- Covers the top of a robot's pedestal round the turning joint, keeps coarse dirt out, and shows where the joint's zero lies.
- Datum: the pedestal's milled top face, Ø654 outside, with an opening of Ø576.
- Twelve M6 threads, 14 mm deep, lie on Ø616; the first is at 15°.
- The turret's round skirt, Ø566 outside, turns in the middle. It ends 5 mm above the datum.
- Over the milled face, outside the skirt, moving parts pass 20 mm above the datum.
- The zero lies at −90°; the fitter needs marks 5° and 15° to each side of it.
- No load but its own weight. Dust, some splashes.
- 120 a year.

The skirt ends 5 mm above the pedestal, so a ring thicker than that surrounds its lower edge and makes dirt turn a corner. At 8 mm it overlaps the skirt by 3 mm. The bore of 574 mm leaves 4 mm all round the Ø566 skirt, enough for a cast surface that isn't machined.

The outside is Ø644, 5 mm inside the pedestal's edge all round. Twelve 6.6 mm holes on Ø616 take the M6 screws. With heads 6 mm high the whole stands 14 mm above the datum, 6 mm under the parts that pass over it.

The zero marks are four notches cut with the outline, from 4 mm circles centred on the rim. They can't wear off or be painted out, and need no second operation.

The ring carries nothing, so laser-cut S235, painted, is enough.

CAD program (FreeCAD, mm):

```python
"""Top ring."""

import math
import FreeCAD as App
import Part
from FreeCAD import Vector

CENTRE = [(0, 0)]


def polar(radius, angle):
    return radius * math.cos(math.radians(angle)), radius * math.sin(math.radians(angle))


def ring_of(pcd, count, start=0):
    return [polar(pcd / 2, start + 360 * k / count) for k in range(count)]


CLEARANCE = {3: 3.4, 4: 4.5, 5: 5.5, 6: 6.6, 8: 9, 10: 11, 12: 13.5, 16: 17.5, 20: 22, 24: 26, 30: 33}  # ISO 273, medium
TOP_RING_D, TOP_RING_BORE, TOP_RING_THICKNESS, TOP_RING_SCREWS = 644, 574, 8, ring_of(616, 12, 15)
TOP_RING_TICKS, TICK = (-15, -5, 5, 15), 4  # notches in its edge, in degrees from the zero of axis 1


def cut_plate(edge, thickness, holes=(), seam=0):
    """A flat round piece: its diameter, less round holes (points, diameter), with the seam of its edge at an angle."""
    plate = Part.makeCylinder(edge / 2, thickness)
    plate.rotate(Vector(0, 0, 0), Vector(0, 0, 1), seam)
    tools = [
        Part.makeCylinder(d / 2, thickness + 2, Vector(x, y, -1))
        for centres, d in holes
        for x, y in centres
    ]
    return plate.cut(tools)


ticks = [polar(TOP_RING_D / 2, angle - 90) for angle in TOP_RING_TICKS]

# the seam lies in a notch, so the edge stays whole between the notches
result = cut_plate(
    TOP_RING_D,
    TOP_RING_THICKNESS,
    [(CENTRE, TOP_RING_BORE), (TOP_RING_SCREWS, CLEARANCE[6]), (ticks, TICK)],
    seam=TOP_RING_TICKS[2] - 90,
)
Part.show(result)
```
